Twice a day this wheel goes round, carrying the hour hand of a wall clock. Positions are from the front face of the flange it sits against, forward positive.

1. It fits on a brass pipe with a seat of 6.02 mm and a 7 mm flange behind. A lip on the pipe will be closed over its front face, and the seat's length can follow the wheel.
2. Its driver has 12 leaves of module 0.4, 20 degrees, profile shift +0.3, from -2.2 to 1.8 mm, on an axis 12 mm away. The ratio is four to one.
3. A washer on the driver's stud has its rear face at 1.9 mm and its edge 9 mm from the pipe's axis. It must catch the wheel if the pipe slides forward.
4. A forced hour hand puts up to 18 mN m on it.

20,000 a year, in damp kitchen air.

The ratio settles the teeth: 48 of module 0.4, with a shift of -0.3 to match the driver at 12 mm. That makes the wheel 19.8 mm across its tips. They reach 9.9 mm from the axis, so they pass 0.9 mm under the washer's edge, and the washer keeps the wheel in mesh.

I leave the disc solid. At two turns a day its inertia costs the clock nothing, and windows would only complicate the die. The full web also backs the metal round the bore while the pipe's lip is staked over it.

C260 brass sheet, 1.2 mm thick, is blanked and its teeth cut in a stack. The front face then lies 0.7 mm behind the washer. Load is small: 18 mN m at the 9.6 mm pitch radius is about 1.9 N on a tooth. The bore is 6.0 mm, a light press on the seat, so the wheel sits true before it is staked.

CAD program (FreeCAD, mm):

```python
"""Hour wheel."""

from math import acos, cos, degrees, pi, radians, sin, tan

import FreeCAD as App
import Part
from FreeCAD import Vector

HOUR_WHEEL = (0.4, 48, -0.3)
PRESSURE_ANGLE = 20
BACKLASH = 0.04
WHEEL_T = 1.2


def polar(r, angle):
    return Vector(r * cos(radians(angle)), r * sin(radians(angle)), 0)


HOUR_BORE = 6


def tip_d(gear):
    """Tip diameter; a gear of under ten teeth would be topped, to keep a land on its tips."""
    module, teeth, shift = gear
    return module * (teeth + 2 * shift + (1.6 if teeth < 10 else 2))


def root_d(gear):
    module, teeth, shift = gear
    return module * (teeth + 2 * shift - 2.5)


def toothed(gear):
    """The outline of an involute gear, each flank as one arc."""
    module, teeth, shift = gear
    alpha, root, tip = radians(PRESSURE_ANGLE), root_d(gear) / 2, tip_d(gear) / 2
    base = module * teeth / 2 * cos(alpha)
    half = (pi / 2 + 2 * shift * tan(alpha) - BACKLASH / module) / teeth + tan(alpha) - alpha
    rolls = [(r, acos(min(base / r, 1))) for r in (root, (root + tip) / 2, tip)]
    flank = [(r, degrees(half - tan(a) + a)) for r, a in rolls]
    edges = []
    for k in range(teeth):
        rise, fall = ([polar(r, 360 * k / teeth + side * a) for r, a in flank] for side in (-1, 1))
        next_rise = polar(root, 360 * (k + 1) / teeth - flank[0][1])
        edges += [
            Part.Arc(rise[0], rise[1], rise[2]).toShape(),
            Part.LineSegment(rise[2], fall[2]).toShape(),
            Part.Arc(fall[2], fall[1], fall[0]).toShape(),
            Part.LineSegment(fall[0], next_rise).toShape(),
        ]
    return Part.Wire(edges)


outline = toothed(HOUR_WHEEL)
thickness = WHEEL_T
bore = HOUR_BORE

wheel = Part.Face(outline).extrude(Vector(0, 0, thickness))
result = wheel.cut(Part.makeCylinder(bore / 2, thickness + 2, Vector(0, 0, -1)))
Part.show(result)
```
